- The inner first shot of a two-shot drone blade; a second shot of the same plastic covers it.
- Datum: the pivot's axis, at mid-height of the blade's eye; x toward the tip, y toward the leading edge.
- Finished eye: 30 mm across, 12 mm thick, 8.25 mm bore.
- Finished blade, as x: leading and trailing edge, thickness, pitch, height of the chord line over the datum at y = 0. 41: 14, -27, 10, 10°, 2. 81: 22, -45, 8, 16°, 3.5. 122: 27, -49, 7, 18°, 4. 162: 25, -46, 6.4, 17°, 4. 203: 22, -41, 5.6, 16°, 3.5. 244: 19, -36, 5.3, 15°, 3. 284: 17, -32, 4.8, 14°, 2.5. 325: 15, -28.5, 4.4, 13°, 2. An upward camber adds 3% of the chord at mid-chord.
- The moulding shop accepts walls of 4.5 mm at most.
- The second mould must hold the spar in mid-section against the melt.
- In use the blade pulls 4.8 kN outward on its pivot pin.
- Needed: 600 a year, for anticlockwise rotors.

A 12 mm eye is far beyond a 4.5 mm wall, so the spar fills the middle and leaves thinner skins for the second shot. Its own eye is 24 mm across and 4.4 mm thick, which leaves 3.8 mm above and below. From there it follows the blade's twist for 325 mm and thins from 4 to 1.6 mm.

A 14 mm sleeve round the bore runs through the full 12 mm and locates the spar on the second mould's core pin. Four pips about 4 mm across, at 100, 185, 245 and 305 mm, reach both blade surfaces and hold the long end in the middle of the thickness. With plain pips, nothing would stop the melt from swinging the spar sideways round the core pin. So each pip has a groove across its lower end, running along the blade, 1.5 mm wide and about 1 mm deep, for a pin in the second mould. The groove leaves the spar free to differ in length as it shrinks and warms. The second shot's designer is asked for these four pins, 1.4 mm across and 0.8 mm high; they leave dimples in the blade's underside.

The gate is on a small pad at the back of the eye. The melt then meets on the blade side of the bore, while the pin bears on the back, so the weld line lies where the eye is least loaded. Eye and sleeve have 2° of draft.

The 4.5 mm limit sets the spar's length and width. If it ended at 203 mm, the second shot would be 5.6 mm thick in one piece just past it. So it runs on to 325 mm, at 1.6 mm thick from 203 mm, and past its end the blade is 4.4 mm thick at most. If it reached back only to 0.62 of the chord at 122 mm and 0.48 at 203 mm, the second shot would be over 5 mm thick behind its rear edge. So it covers more of the chord, measured from the leading edge: 0.06 to 0.84 at 41 mm, 0.08 to 0.78 at 81 mm, 0.1 to 0.75 at 122 mm, 0.1 to 0.7 at 162 mm, 0.15 to 0.65 at 203 mm, and 0.15 to 0.6 from 244 mm on. That keeps the second shot within 4.5 mm there too. The spar's rising root would thicken its own eye to about 5 mm on the blade side, so inside the 24 mm it is cut flush with the eye's upper face.

The part in CadQuery (millimetres):

```python
"""CCW blade spar."""

from math import radians, sqrt, tan
import cadquery as cq

BLADE_PIVOT = 38
EYE_D = 30
EYE_T = 12
BLADE_PIN_D = 8
PROP_D = 1050
BLADE_ROWS = [  # at even steps from pivot to tip: leading edge, trailing edge, thickness, pitch angle
    (12, -12, 12, 0), (14, -27, 10, 10), (22, -45, 8, 16), (27, -49, 7, 18), (25, -46, 6.4, 17), (22, -41, 5.6, 16), (19, -36, 5.3, 15),
    (17, -32, 4.8, 14), (15, -28.5, 4.4, 13), (13.5, -25, 3.9, 12), (12, -22, 3.4, 11), (10.5, -18.5, 2.9, 10), (9, -14, 2.3, 9)]
BLADE_L = PROP_D / 2 - BLADE_PIVOT
SPAR_ROWS = [  # the first shot, as far as the blade is over 4.5 mm thick, at the same steps: from and to what share of the chord, thickness
    (0.08, 0.8, 4), (0.06, 0.84, 4), (0.08, 0.78, 3), (0.1, 0.75, 2.4), (0.1, 0.7, 2), (0.15, 0.65, 1.6), (0.15, 0.6, 1.6),
    (0.15, 0.6, 1.6), (0.15, 0.6, 1.6)]
SPAR_EYE_D, SPAR_EYE_T, SPAR_SLEEVE_D, SPAR_PIP_D, SPAR_GROOVE_W = 24, 4.4, 14, 4, 1.5
SPAR_PIPS = ((100, 5.5, 3), (185, 5.5, 3.6), (245, 4.5, 2.8), (305, 3.5, 2.2))  # place along the blade, height of the widest part, height of the groove's floor
GATE_D, GATE_PAD = 3.2, 0.2  # each shot is gated on a small pad at the back of its eye
BLADE_RISE = (0, 2, 3.5, 4, 4, 3.5, 3, 2.5, 2, 1.5, 1, 0.5, 0)  # the root is coned, so that the spin's pull takes the thrust's bending off it
BLADE_CAMBER = 0.03
BLADE_EDGE = 0.9
SIGNS = (1, -1)


def turned(*corners, origin=(0, 0, 0)):
    """Revolves the half section (radius, z) about z."""
    return cq.Workplane("XZ", origin=origin).polyline(corners).close().revolve(360, (0, 0, 0), (0, 1, 0))


def blade_point(k, f, side):
    """On section k, the point a share f of the chord behind the leading edge: on the back (side 1), the face (-1) or the camber line (0)."""
    lead, trail, thick, pitch = BLADE_ROWS[k]
    y = lead + (trail - lead) * f
    half = (thick - BLADE_EDGE / 2) * 1.3 * sqrt(f) * (1 - f) + BLADE_EDGE / 2 * sqrt(f)
    camber = BLADE_CAMBER * (lead - trail) * 4 * f * (1 - f) * min(pitch / 10, 1)
    return cq.Vector(k * BLADE_L / (len(BLADE_ROWS) - 1), y, BLADE_RISE[k] + y * tan(radians(pitch)) + camber + side * half)


def blade_section(k):
    shares = (0.02, 0.08, 0.2, 0.4, 0.6, 0.8, 1)
    points = [*(blade_point(k, f, 1) for f in shares[::-1]), blade_point(k, 0, 0), *(blade_point(k, f, -1) for f in shares)]
    steps = [*(-sqrt(f) for f in shares[::-1]), 0, *(sqrt(f) for f in shares)]
    return cq.Wire.assembleEdges([cq.Edge.makeSpline(points, parameters=steps), cq.Edge.makeLine(points[-1], points[0])])


def spar_point(k, f, side):
    start, end, thick = SPAR_ROWS[k]
    return blade_point(k, start + (end - start) * f, 0) + cq.Vector(0, 0, side * thick / 2)


def spar_section(k):
    back = [(0.01, 0.7), (0.08, 1), (0.5, 1), (0.85, 1), (0.99, 0.6)]
    corners = [(0, 0), *back, (1, 0), *((f, -side) for f, side in back[::-1])]
    return cq.Wire.makePolygon([spar_point(k, f, side) for f, side in corners], close=True)


def drafted_disc(d, thickness):
    lean = thickness / 2 * tan(radians(2))
    return turned((0, -thickness / 2), (d / 2 - lean, -thickness / 2), (d / 2, 0), (d / 2 - lean, thickness / 2), (0, thickness / 2))


def gate_pad(eye_d):
    return cq.Workplane("YZ", origin=(1 - eye_d / 2, 0, 0)).circle(GATE_D / 2).extrude(-(1 + GATE_PAD))


def whole_blade():
    blade = (
        cq.Workplane(obj=cq.Solid.makeLoft([blade_section(k) for k in range(len(BLADE_ROWS))]))
        .union(drafted_disc(EYE_D, EYE_T))
        .union(gate_pad(EYE_D))
        .cut(cq.Workplane("XY").circle((BLADE_PIN_D + 0.25) / 2).extrude(2 * EYE_T, both=True))
    )
    for s in SIGNS:  # the root runs into the eye's faces without a step
        blade = blade.cut(turned((0, s * EYE_T / 2), (EYE_D / 2 + 1, s * EYE_T / 2), (EYE_D, s * EYE_T), (0, s * EYE_T)))
    return blade


def spar_blank():
    """The spar with its sleeve and pips, which centre it in the second mould, left long."""
    spar = (
        cq.Workplane(obj=cq.Solid.makeLoft([spar_section(k) for k in range(len(SPAR_ROWS))]))
        # the rising root is cut flush with the eye's upper face
        .cut(turned((0, SPAR_EYE_T / 2), (SPAR_EYE_D / 2, SPAR_EYE_T / 2), (SPAR_EYE_D, EYE_T), (0, EYE_T)))
        .union(drafted_disc(SPAR_EYE_D, SPAR_EYE_T))
        .union(drafted_disc(SPAR_SLEEVE_D, EYE_T + 2))
        .union(gate_pad(SPAR_EYE_D))
    )
    pip = ((0, -EYE_T / 2), (SPAR_PIP_D / 2 - 0.5, -EYE_T / 2), (SPAR_PIP_D / 2, 0), (SPAR_PIP_D / 2 - 0.5, EYE_T / 2), (0, EYE_T / 2))
    for x, z, _ in SPAR_PIPS:
        spar = spar.union(turned(*pip, origin=(x, 0, z)))
    # grooves along the blade, for pins in the second mould that stop the spar from swinging
    for x, _, floor in SPAR_PIPS:
        spar = spar.cut(cq.Workplane("XY", origin=(x, 0, floor - EYE_T)).box(SPAR_PIP_D, SPAR_GROOVE_W, EYE_T, centered=(True, True, False)))
    return spar


result = whole_blade().intersect(spar_blank())
```
